Body of a two-level rail terminal, 1,000,000 a year. Datum: rail middle x = 0; rail lips' front face z = 5.5 mm.

- Rail: 35 mm wide, 7.5 mm deep, lips 1 mm. Snaps on by hand, grips, levers off with a screwdriver.
- Blocks pack at 5.8 mm pitch; a welded lid closes one side and follows this part's ribs.
- Copper bars 1.5 mm thick, undersides at z = 19.8 and 46.8.
- Screw axes: x = ±22.8 (lower), −10.55 and 4.05 (upper). Heads 3.7 mm across, 1.5 mm high, undersides 8.7 mm above the bar's underside; they may rise 2.3 mm, then stay captive.
- Steel clamps 5 × 4.4 × 8.3 mm slide 2.9 mm up from 3.8 mm below the bar's underside, without turning. A tab hangs 2.1 mm lower, to 3.7 mm outward.
- Wires enter from the ends: 2.4 × 2.8 mm bare, 4.7 mm ferrule collars.
- Comb pins from above at x = 15.8 (lower), −3.25 (upper).
- Dovetail markers above the entries.
- 750 V between levels; self-extinguishing.

The body must insulate, guide and spring, so it is one moulding in PA6 V0, opened across its thickness, with slides for wells and entries.

A 0.6 mm back wall and a 0.6 mm recess for the lid leave 4.6 mm inside, 0.2 mm more than the clamps, which therefore can't turn. Ribs 1 mm thick form the rooms and part the levels. Each open clamp stands on a rest under its screw, and its tab hangs in a pit beside it.

Each foot is a loop on two thin legs. The hooks reach in about 1.1 mm, and the legs stand 34.5 mm apart, so the 35 mm rail keeps them spread and the block grips. A finger inside each loop limits prying.

The screw heads stand in closed 3.8 mm bores. The pip that keeps each one captive is staked after assembly, because a slide can't strip an undercut. The beam is cored 2.5 mm deep from both sides to avoid a thick lump, and the sprue's stub sits in a 0.4 mm dimple, clear of the next block.

CAD program (CadQuery, mm):

```python
"""Housing."""

import math
import cadquery as cq

LENGTH, HEIGHT, THICK = 66.3, 63, 5.8
BASE_END, TIER_END, STEP = 32, 33 / 2, 18.75
TIER_X = BASE_END - STEP - TIER_END
SHOULDER, SHOULDER_LIP, DIP = 35.2, 34.1, 0.8
SKIN = 0.6  # back wall and cover
DRAFT = 0.5
ROOM = THICK - 2 * SKIN
CORING = 2.5  # depth of the outer pockets, from either side
SPAN, SEAT, LIP_SLOT, HOOK = 34.5, 5.5, 1.2, 1.2
LEG, HOOK_TOP = SPAN / 2, SEAT - LIP_SLOT
SOLE, BEAM, FOOT_ROOT = 1.3, 7.7, 12.9
LOWER_Z, UPPER_Z = 19.8, 46.8
INSET = 9.2
LOWER_REACH, UPPER_REACH = BASE_END - INSET, TIER_END - INSET
LEVELS = [(0, LOWER_REACH, LOWER_Z), (TIER_X, UPPER_REACH, UPPER_Z)]
BRIDGE_X = 15.8
BAR_T = 1.5
CAGE_L, CAGE_W, CAGE_H = 5, 4.4, 8.3
STRIP, BEND_R = 0.8, 0.4
GUARD_DROP = 2.1
GUARD_X, BORE_W = CAGE_L / 2 + BEND_R + STRIP, CAGE_W - 2 * STRIP
OPENING, STROKE = 3, 2.9
PILOT_L = 0.8
SHANK = 7.2
HEAD_H = 1.5
CAGE_Z = -OPENING - STRIP
RUN_OUT = CAGE_Z + CAGE_H - BAR_T - PILOT_L
PLAY, OVERCUT = 0.1, 0.2
WELL_D, TUBE_FOOT, TUBE_H = 4.3, 56, 6.5
GUIDE_D, WELL_BORE, WELL_FOOT = 2.7, 3.8, BAR_T + SHANK - 2 * PLAY
FLARE_Z, FLARE_W, FLARE_REACH = 30.5, 4.1, 4.4
LIFT = RUN_OUT + PLAY
PIP_R, PIP_Y, PIP_Z = 0.5, 2.1, BAR_T + SHANK + HEAD_H + LIFT + 0.35
ENTRY_W, ENTRY_SILL, ENTRY_H = 4.6, 4.7, {LOWER_Z: 6.9, UPPER_Z: 9}
KNEE, KNEE_W, KNEE_SILL, KNEE_ROOF = 6.4, 4.4, 4.4, 1.6
COLLAR_D, COLLAR_Z = 4.75, -1.25
WAIST, WAIST_W, WAIST_SILL, WAIST_ROOF = 5.6, 3.6, 3.9, 0.9
THROAT_W, THROAT_SILL, THROAT_ROOF, LAND, CHEEK_GAP = 2.6, 3.05, -0.1, 0.3, 2.5
TOP_MOUTH = [(60, TIER_X, 2.6, 3.4), (HEIGHT - DIP, TIER_X, 2.9, 4.2)]
SHOULDER_MOUTH = [(32.7, BRIDGE_X, 3, 3.3), (33.6, BRIDGE_X, 3.2, 3.5), (SHOULDER, BRIDGE_X + 1, 5.6, 4.2)]
SOCKET_D, SOCKET_DEPTH, BOSS_D = 1.4, 3, 2.9
BACK, FRONT = cq.Plane.named("XZ", (0, THICK / 2, 0)), cq.Plane.named("XZ", (0, -THICK / 2, 0))
LEDGE = cq.Plane.named("XZ", (0, SKIN - THICK / 2, 0))
CORE = cq.Plane.named("XZ", (0, CORING - THICK / 2, 0))


def moved(points, dx=0, dz=0, side=1):
    return [(dx + side * x, dz + z, *r) for x, z, *r in points][::side]


def both(half, middle=0):
    return moved(half, middle) + moved(half, middle, side=-1)


def outline(corners, plane):
    """A closed line round the corners (x, z, radius)."""
    arcs = []
    for before, (x, z, radius), after in zip(corners[-1:] + corners[:-1], corners, corners[1:] + corners[:1]):
        corner = cq.Vector(x, z)
        back = (cq.Vector(*before[:2]) - corner).normalized()
        ahead = (cq.Vector(*after[:2]) - corner).normalized()
        half = back.getAngle(ahead) / 2
        reach = radius / math.tan(half)
        middle = corner + (back + ahead).normalized() * (radius / math.sin(half) - radius)
        arcs.append((corner + back * reach, middle, corner + ahead * reach))
    path = cq.Workplane(plane).moveTo(arcs[-1][2].x, arcs[-1][2].y)
    for start, middle, end in arcs:
        path = path.lineTo(start.x, start.y).threePointArc(middle, end)
    return path.close()


def pair(corners, plane, middle=0):
    return outline(moved(corners, middle), plane).add(outline(moved(corners, middle, side=-1), plane))


def drafted(sketch, depth):
    """Extrudes outlines from their plane, narrowing by the draft; a negative depth goes behind the plane."""
    along = sketch.plane.zDir * depth
    inset = abs(depth) * math.tan(math.radians(DRAFT))
    prisms = []
    for wire in sketch.vals():
        base = cq.Face.makeFromWires(wire)
        straight = cq.Solid.extrudeLinear(base, along)
        sides, rim = [], []
        for edge in wire.Edges():
            start, middle, end = edge.positions([0, 0.5, 1])
            is_line = edge.geomType() == "LINE"
            across = ((end - start).cross(along) if is_line else middle - edge.arcCenter()).normalized()
            inward = 1 if straight.isInside(middle + along * 0.5 + across * 0.01) else -1
            if is_line:
                shift = along + across * (inward * inset)
                rim.append(cq.Edge.makeLine(start + shift, end + shift))
                corners = [start, end, end + shift, start + shift]
                sides.append(cq.Face.makeFromWires(cq.Wire.makePolygon(corners, close=True)))
            else:
                center, radius = edge.arcCenter(), edge.radius()
                far_radius = radius + inward * inset
                rim.append(cq.Edge.makeThreePointArc(
                    *[center + along + (p - center) * (far_radius / radius) for p in (start, middle, end)]))
                # The cone turns counterclockwise about the direction of extrusion
                ahead = (start - center).cross(middle - center).dot(along) > 0
                place = cq.Plane(center, (start if ahead else end) - center, along).location
                turn = math.degrees(edge.Length() / radius)
                cone = cq.Solid.makeCone(radius, far_radius, abs(depth), angleDegrees=turn).moved(place)
                sides.append(cq.Workplane(obj=cone).faces("%CONE").val())
        end_face = cq.Face.makeFromWires(cq.Wire.assembleEdges(rim))
        prisms.append(cq.Solid.makeSolid(cq.Shell.makeShell([base, end_face, *sides])))
    return cq.Workplane(sketch.plane).newObject(prisms)


MARKER = [(0, -11.4, 1), (-0.3, -10.5, 0.15), (-1.3, -11.8, 0.25), (-3, -8.2, 0.3), (-4.5, -9.8, 0.2), (-4.7, -8.5, 0.3),
          (-4.4, -7.9, 0.3), (-5.1, -6.1, 0.5), (-6.4, -4.8, 0.2), (-4.3, -4.5, 0.2), (-5, -2.2, 2), (-5.1, -1.1, 0.3),
          (-3.7, -0.9, 0.15), (-4.3, 0, 0.4)]
MARKER_STOP = [(-5, -9.9), (-4.1, -9.9), (-4.5, -7.9), (-5, -7.9)]
FOOT = [(10, BEAM, 2), (13.6, SEAT, 0.3), (15.1, SEAT, 0.15), (15.1, FOOT_ROOT, 1), (LEG, FOOT_ROOT, 1), (LEG, HOOK_TOP, 0.4),
        (LEG - HOOK, HOOK_TOP, 0.2), (18, 0, 4.5), (LENGTH / 2, 0, 1), (LENGTH / 2, 4.1, 0.7), (31.7, 4.1, 0.65),
        (31.7, 2.9, 0.5), (32, 2.5, 0.3), (32, SOLE, 0.3), (30.2, SOLE, 0.3), (30.2, 5, 2), (BASE_END, FOOT_ROOT, 2)]
LOOP = [(18.25, SOLE, 2), (29.5, SOLE, 0.8), (29.5, 5, 2), (31.3, FOOT_ROOT, 0.6), (29.1, FOOT_ROOT, 0.6), (28.4, 10.9, 1.5),
        (22.4, 10.9, 0.6), (21.7, SEAT, 0.4), (20, SEAT, 0.4), (20.2, FOOT_ROOT, 0.7), (18.6, FOOT_ROOT, 0.7), (18.3, 8, 20)]
PRY_WALL = [(29.9, 0.9), (32.4, 0.9), (32.4, 4), (29.9, 4)]
BEAM_POCKET = [(0.5, BEAM + 1, 0.5), (10.3, BEAM + 1, 2), (14.1, 6.6, 0.5), (14, FOOT_ROOT, 0.5), (0.5, FOOT_ROOT, 0.5)]
WELL_POCKET = [(4.9, 56.2, 0.5), (9.7, 56.2, 0.4), (9.7, 59.2, 0.4), (10.9, 59.7, 0.3), (10.7, 61.4, 0.3), (9.9, 61.6, 0.3),
               (9.6, 62.3, 0.3), (3.9, 62.3, 0.3), (3.9, 61.5, 0.3), (4.9, 60.7, 0.8)]
BASE_SIDE = FOOT + moved(MARKER, BASE_END, SHOULDER_LIP)
TIER_SIDE = moved(MARKER, TIER_END, HEIGHT) + [(4.4, HEIGHT, 3), (1.5, HEIGHT - DIP, 3)]
PROFILE = [*BASE_SIDE, (TIER_END - TIER_X, SHOULDER, 5), (TIER_X + TIER_END, SHOULDER, 1.5), *both(TIER_SIDE, TIER_X),
           (TIER_X - TIER_END, SHOULDER, 0.3), *moved(BASE_SIDE, side=-1)]
COVER_BASE = [(21.5, 14, 0.6), (21.5, 11.6, 1.1), (28.4, 11.6, 1.2), (28.4, 23.6, 0.6), (27.1, 24, 0.3), (25.3, 29.2, 1),
              (25.3, 33, 0.6), (21, 33.5, 5)]
COVER_TIER = [(15.6, 33.5, 0.7), (15.6, 40.8, 1.2), (12.5, 40.9, 0.7), (12.5, 52.8, 0.6), (11.4, 53.2, 0.3), (11.2, 55.5, 0.5),
              (4.2, 55.5, 0.6), (4.2, 60.8, 1.2)]
COVER = [*COVER_BASE, *both(COVER_TIER, TIER_X), *moved(COVER_BASE, side=-1)]
SHAFT_RIB, CROSS_RIB = 4.15, 12.5
PEGS = [*both([(2.9, 59.6), (11.4, 52.1), (14.3, 39.7), (16, 32.3)], TIER_X),
        *both([(SHAFT_RIB, 39.7), (SHAFT_RIB, 23.7), (SHAFT_RIB, 15.6)], TIER_X),
        *both([(27.4, 22.9), (27.4, 12.8), (22.6, 12.8)]),
        (19.4, 32.3), (CROSS_RIB, 23.7), (CROSS_RIB, 15.6), (-16.8, 15.6)]
EJECTOR_DEPTH = 0.05
EJECTORS = [(0, 8.4, 1.2), (29.7, 13.9, 1.6), (19.9, 34.4, 1.2), (10.4, 50.7, 1.6), *both([(2.7, 61.7, 1.1)], TIER_X),
            *both([(17.3, 3.6, 1.2), (29.7, 0.8, 1.2), (32.4, 3.35, 1.2), (21.2, 10.7, 1.6), (29.6, 22.5, 1.2), (26.2, 31, 1.2)])]
BEAM_EJECTORS = both([(11.8, 10.9, 2.4)])
GATE_AT, GATE_D, DIMPLE_D, DIMPLE_DEPTH = (TIER_X + SHAFT_RIB, 23.7), 1.4, 2.6, 0.4  # sinks the sprue's stub under the back
RIB, CELL_R = 1, 0.3
SHAFT_L, SHAFT_R = TIER_X - SHAFT_RIB, TIER_X + SHAFT_RIB
STOP_RIB, SIDE_RIB, FLOOR_RIB, BARRIER = 19.65, -14.7, 14.3, 33.5
RIBS = [-STOP_RIB, SIDE_RIB, SHAFT_L, SHAFT_R, CROSS_RIB, STOP_RIB]
CELLS = [(a, b, FLOOR_RIB, BARRIER) for a, b in zip(RIBS, RIBS[1:])]
CELLS += [(-18.7, SHAFT_L, BARRIER, 40.3), (SHAFT_L, SHAFT_R, BARRIER, 60.8), (SHAFT_R, 12.2, BARRIER, 40.3)]
GUIDE, THROAT, REST_L, REST_H = CAGE_L / 2 + 2 * PLAY, GUARD_X + 2 * PLAY, 2, 1.2
PIT, POCKET_ROOF = CAGE_Z - GUARD_DROP - PLAY, CAGE_Z + CAGE_H + STROKE + PLAY
POCKET = [(-GUIDE, -PLAY / 2, 0.15), (-GUIDE, CAGE_Z - REST_H, 0.3), (-REST_L / 2, CAGE_Z - REST_H, 0.3), (-REST_L / 2, CAGE_Z, 0.2),
          (REST_L / 2, CAGE_Z, 0.2), (REST_L / 2, PIT, 0.5), (THROAT, PIT, 0.25), (THROAT, BAR_T + 2 * PLAY, 0.1),
          *both([(GUIDE, BAR_T + 2 * PLAY, 0.15), (GUIDE, POCKET_ROOF, 0.15)])]
CLAMPS = [(middle + side * reach, z, side) for middle, reach, z in LEVELS for side in (1, -1)]


def make_entry(x, z, side):
    """The funnel that leads a wire under the bar."""
    throat, mouth = (THROAT_W, -THROAT_SILL, THROAT_ROOF), (ENTRY_W, -ENTRY_SILL, ENTRY_H[z] - ENTRY_SILL)
    collar = [(WAIST, 0), (INSET + 1, 0), (INSET + 1, COLLAR_D / 2 + 0.03), (KNEE, COLLAR_D / 2), (WAIST, WAIST_W / 2 - PLAY)]
    sections = []
    for out, width, sill, roof in ((THROAT - OVERCUT, *throat), (THROAT + LAND, *throat), (WAIST, WAIST_W, -WAIST_SILL, WAIST_ROOF),
                                   (KNEE, KNEE_W, -KNEE_SILL, KNEE_ROOF), (INSET, *mouth), (INSET + 1, *mouth)):
        center = (x + side * out, 0, z + (sill + roof) / 2)
        sections.append(cq.Workplane("YZ", origin=center).rect(width, roof - sill).val())
    return (
        cq.Workplane("XZ", origin=(x, 0, z + COLLAR_Z))
        .polyline(moved(collar, side=side)).close()
        .revolve(360, (0, 0, 0), (1, 0, 0))
        .union(cq.Solid.makeLoft(sections, True))
    )


def make_cheeks(end):
    """Wedges beside the guards, on the back wall."""
    wedge = [(GUIDE, CHEEK_GAP / 2), (end, BORE_W / 2), (end, ROOM / 2), (GUIDE, ROOM / 2)]
    cheeks = cq.Workplane()
    for x, z, side in CLAMPS:
        cheeks = cheeks.union(
            cq.Workplane("XY", origin=(0, 0, z - OPENING))
            .polyline([(x + side * out, y) for out, y in wedge]).close()
            .extrude(OPENING + THROAT_ROOF)
        )
    return cheeks


def make_shafts(top=HEIGHT + 1):
    """What opens upward: two round wells, two wells that flare to a D, and the two mouths for comb bridges."""
    bore, wider, flare = WELL_BORE / 2, (WELL_BORE + PLAY) / 2, FLARE_W / 2
    shafts = cq.Workplane()
    for x, z, _ in CLAMPS[2:]:
        well = [(0, z + WELL_FOOT), (bore, z + WELL_FOOT), (wider, z + PIP_Z + PIP_R), (WELL_D / 2, HEIGHT), (WELL_D / 2, top), (0, top)]
        shafts = shafts.union(
            cq.Workplane("XZ", origin=(x, 0, 0)).polyline(well).close().revolve(360, (0, 0, 0), (0, 1, 0))
        )
    for x, z, side in CLAMPS[:2]:
        sections = []
        for height, half, out, corner in ((z + WELL_FOOT, bore, bore, bore - 0.1), (FLARE_Z, bore + 0.02, bore + 0.02, bore - 0.1),
                                          (z + PIP_Z + PIP_R, wider, FLARE_REACH - 0.6, 0.55),
                                          (SHOULDER_LIP, flare, FLARE_REACH, 0.15), (top, flare, FLARE_REACH, 0.15)):
            corners = [(-half, -half, half - 0.1), (out, -half, corner), (out, half, corner), (-half, half, half - 0.1)]
            sections.append(outline(moved(corners, x, side=side), cq.Plane.named("XY", (0, 0, height))).val())
        shafts = shafts.union(cq.Solid.makeLoft(sections, True))
    for x, z, _ in CLAMPS:
        shafts = shafts.union(
            cq.Workplane("XY", origin=(x, 0, z + WELL_FOOT))
            .circle(GUIDE_D / 2)
            .extrude(-(WELL_FOOT - POCKET_ROOF + OVERCUT))
        )
    for mouth in (TOP_MOUTH, SHOULDER_MOUTH):
        sections = [cq.Workplane("XY", origin=(x, 0, height)).rect(length, width).val()
                    for height, x, length, width in [*mouth, (top, *mouth[-1][1:])]]
        shafts = shafts.union(cq.Solid.makeLoft(sections, True))
    return shafts


staked = True

housing = drafted(outline(PROFILE, BACK), THICK).cut(drafted(pair(LOOP, FRONT), -THICK))

# Stop walls behind the screwdriver pockets and the markers
walls = cq.Workplane(BACK)
for wall, middle in ((PRY_WALL, 0), (moved(MARKER_STOP, BASE_END, SHOULDER_LIP), 0), (moved(MARKER_STOP, TIER_END, HEIGHT), TIER_X)):
    for side in (1, -1):
        walls = walls.polyline(moved(wall, middle, side=side)).close()
housing = housing.union(walls.extrude(SKIN))

# The beam and the walls round the top wells are cored from both sides
for pocket, middle in ((BEAM_POCKET, 0), (WELL_POCKET, TIER_X)):
    housing = housing.cut(drafted(pair(pocket, FRONT, middle), -CORING))
    housing = housing.cut(drafted(pair(pocket, BACK, middle), CORING))
housing = housing.union(
    cq.Workplane("XY", origin=(0, 0, TUBE_FOOT))
    .pushPoints([(x, 0) for x, _, _ in CLAMPS[2:]])
    .circle(WELL_D / 2 + SKIN)
    .extrude(TUBE_H)
)

# Recess for the cover
housing = housing.cut(outline(COVER, FRONT).offset2D(PLAY).extrude(-SKIN))

# Rooms between the ribs, round the bosses of the pegs
cells = cq.Workplane(LEDGE)
for left, right, floor, roof in CELLS:
    cells = cells.moveTo((left + right) / 2, (floor + roof) / 2).rect(right - left - RIB - 2 * CELL_R, roof - floor - RIB - 2 * CELL_R)
bosses = cq.Workplane(LEDGE).pushPoints(PEGS).circle(BOSS_D / 2 + CELL_R).extrude(-ROOM)
cells = cells.extrude(-ROOM).cut(bosses).faces("<Y").wires().toPending().offset2D(CELL_R)
housing = housing.cut(drafted(cells, -ROOM))

# Pockets of the clamps, joined by the bar's seat across the ribs
for middle, reach, z in LEVELS:
    housing = housing.cut(drafted(outline(both(moved(POCKET, reach, z), middle), LEDGE), -ROOM))
housing = housing.union(make_cheeks(THROAT + OVERCUT))

# Sockets, ejectors' marks, the gate's dimple, entries and wells
socket = cq.Solid.makeCone(
    SOCKET_D / 2, SOCKET_D / 2 - SOCKET_DEPTH * math.tan(math.radians(DRAFT)), SOCKET_DEPTH, dir=cq.Vector(0, 0, -1)
)
housing = housing.cut(cq.Workplane(LEDGE).pushPoints(PEGS).eachpoint(lambda loc: socket.moved(loc), True))
for plane, marks in ((FRONT, EJECTORS), (CORE, BEAM_EJECTORS)):
    pins = cq.Workplane(plane)
    for x, z, diameter in marks:
        pins = pins.moveTo(x, z).circle(diameter / 2)
    housing = housing.cut(pins.extrude(-EJECTOR_DEPTH))
housing = housing.cut(cq.Workplane(BACK).moveTo(*GATE_AT).circle(DIMPLE_D / 2).extrude(DIMPLE_DEPTH))
housing = housing.union(
    cq.Workplane(BACK).workplane(offset=DIMPLE_DEPTH).moveTo(*GATE_AT).circle(GATE_D / 2).extrude(PLAY - DIMPLE_DEPTH)
)

for clamp in CLAMPS:
    housing = housing.cut(make_entry(*clamp))
housing = housing.cut(make_shafts())
if staked:
    housing = housing.union(cq.Workplane().pushPoints([(x, PIP_Y, z + PIP_Z) for x, z, _ in CLAMPS]).sphere(PIP_R))

result = housing
```
